A tracked underwater machine has eight road rollers and two idlers, and I want one hub for all of them: 600 a year.

Measure from the wheel's middle. Two ball bearings, 20 × 47 × 14, have their inner faces at ±23 mm. Outside each sits a mud seal, 25 × 47 × 12, flush with the hub's ends at ±50. The axle between the bearings is 20 thick.

A road roller carries two steel rims, 15 wide with a 60 bore, whose inner faces are at ±26. An idler carries one rim, 20 wide with a 70 bore, centred. The rims are welded on. The idler's worst load is 10.8 kN across the axle. The hub is filled with grease and works in mud.

Stepping the outside lets one turned piece serve both wheels. The ends are 59.9 for the rollers' rims. A 69.9 seat takes the idler's rim, which slides over one end until it meets a 76 collar at +10. The shoulders at ±26 locate the roller rims. The 0.1 play lets rims slip on by hand before welding, and S235 welds well.

Inside, a 47 seat, bored 0.015 under size, goes 27 deep from each end. It holds bearing and seal with 1 mm between them. The 41 bore in the middle forms the bearings' shoulders and holds grease around the axle.

Welding would pull finished seats out of round, so they are bored after the rims are on. At the ends 6.5 mm of wall remains around them.

CAD program (CadQuery, mm):

```python
"""Wheel hub."""

import cadquery as cq

HORN_GAP = 26
HORN_T = 10
LAND_IN = HORN_GAP / 2 + HORN_T
RIM_T = 20
RIM_BORE = 70
TREAD_IN = LAND_IN + 3
TREAD_BORE = 60
HUB_HALF = 50
HUB_SEAT = 23
TIGHT = 0.015
EDGE = 0.6  # lead-in chamfer of turned ends and mouths
HUB_BORE, RIM_PLAY = 47 - TIGHT, 0.1  # the rims slip on and are welded, and the seats are bored after that


def stepped(start, steps, inside=False):
    """Radius and height along the steps of a turned piece; every outer corner has a lead-in where its step is high enough."""
    line, z, sign = [], start, -1 if inside else 1
    for k, (d, end) in enumerate(steps):
        r = d / 2
        lead = [j not in range(len(steps)) or sign * (r - steps[j][0] / 2) > 2 * EDGE for j in (k - 1, k + 1)]
        line += [(r - sign * EDGE, z), (r, z + EDGE)] if lead[0] else [(r, z)]
        line += [(r, end - EDGE), (r - sign * EDGE, end)] if lead[1] else [(r, end)]
        z = end
    return line


outside = stepped(
    -HUB_HALF,
    [(TREAD_BORE - RIM_PLAY, -TREAD_IN), (RIM_BORE - RIM_PLAY, RIM_T / 2), (76, TREAD_IN), (TREAD_BORE - RIM_PLAY, HUB_HALF)],
)
bore = stepped(-HUB_HALF, [(HUB_BORE, -HUB_SEAT), (41, HUB_SEAT), (HUB_BORE, HUB_HALF)], inside=True)

result = (
    cq.Workplane("XZ")
    .polyline(outside + bore[::-1])
    .close()
    .revolve(360, (0, 0, 0), (0, 1, 0))
)
```
